- Lies between an aluminium plate and the body of a three-stage air ejector that empties a vacuum tank. It seals the joint and is also the non-return valve of stages two and three.
- Datum: inlet end of the stack, on its centre line; x along the jet. The stack is 110 x 36.
- Six M4 screws at x = 19, 65.5 and 96, 13 to each side.
- Plate below: holes of 7 at x = 32, 54 and 77. Air comes up through them.
- Body above: suction holes of 8 at the same places. At 54 and 77 they widen below to rooms 16 across and 4 high.
- Stage one stays open. The other two must open at slight suction and shut as the tank reaches 80 kPa.
- Damp air with traces of dust; 300 a year.

Sealing and valving can share one sheet, since both need soft rubber in the same plane. NBR of 1 mm seals the milled faces and still bends easily as a flap.

At x = 32 there is a plain hole of 8. At 54 and 77 a slot 1.5 wide runs round a disc of 11 and leaves a tongue 5 wide on the inlet side as its hinge. The disc overlaps the 7 mm hole by 2 all round. The slot's outside, 14, lies within the 16 mm room, so the flap is free to rise.

Shut against 80 kPa, the flap carries 0.08 x 38.5 = 3.1 N, and the plate's rim supports it.

The outline matches the stack, with six holes of 4.5 for the screws. Laser cutting makes the narrow slots without a tool. The flaps cannot be lost or fitted the wrong way round, because they belong to the gasket.

CAD program (CadQuery, mm):

```python
"""Flap gasket."""

import cadquery as cq

SIDES = (-1, 1)
CLEAR = {3: 3.4, 4: 4.5, 5: 5.5, 6: 6.6, 8: 9, 10: 11}
EJECTOR_L = 110
EJECTOR_W = 36
EJECTOR_SCREWS = [(x, s * 13) for x in (19, 65.5, 96) for s in SIDES]
STAGES = (32, 54, 77)
SUCTION_D = 8
GASKET_T = 1


def ejector_layer(thickness, screws=EJECTOR_SCREWS):
    """The outline that the whole stack shares; x runs with the jet."""
    return (
        cq.Workplane("XY")
        .box(EJECTOR_L, EJECTOR_W, thickness, centered=(False, True, False))
        .faces(">Z")
        .workplane(origin=(0, 0, 0))
        .pushPoints(screws)
        .hole(CLEAR[4])
    )


def make_flap_gasket():
    """The flaps of the second and third stage lift while much air flows, and shut as the vacuum deepens."""
    slots = (
        cq.Workplane("XY")
        .pushPoints([(x, 0) for x in STAGES[1:]])
        .circle(7)
        .circle(5.5)
        .extrude(GASKET_T)
    )
    hinges = (
        cq.Workplane("XY")
        .pushPoints([(x - 8 / 2, 0) for x in STAGES[1:]])
        .rect(8, 5)
        .extrude(GASKET_T)
    )
    return (
        ejector_layer(GASKET_T)
        .faces(">Z")
        .workplane(origin=(0, 0, 0))
        .pushPoints([(STAGES[0], 0)])
        .hole(SUCTION_D)
        .cut(slots.cut(hinges))
    )


result = make_flap_gasket()
```
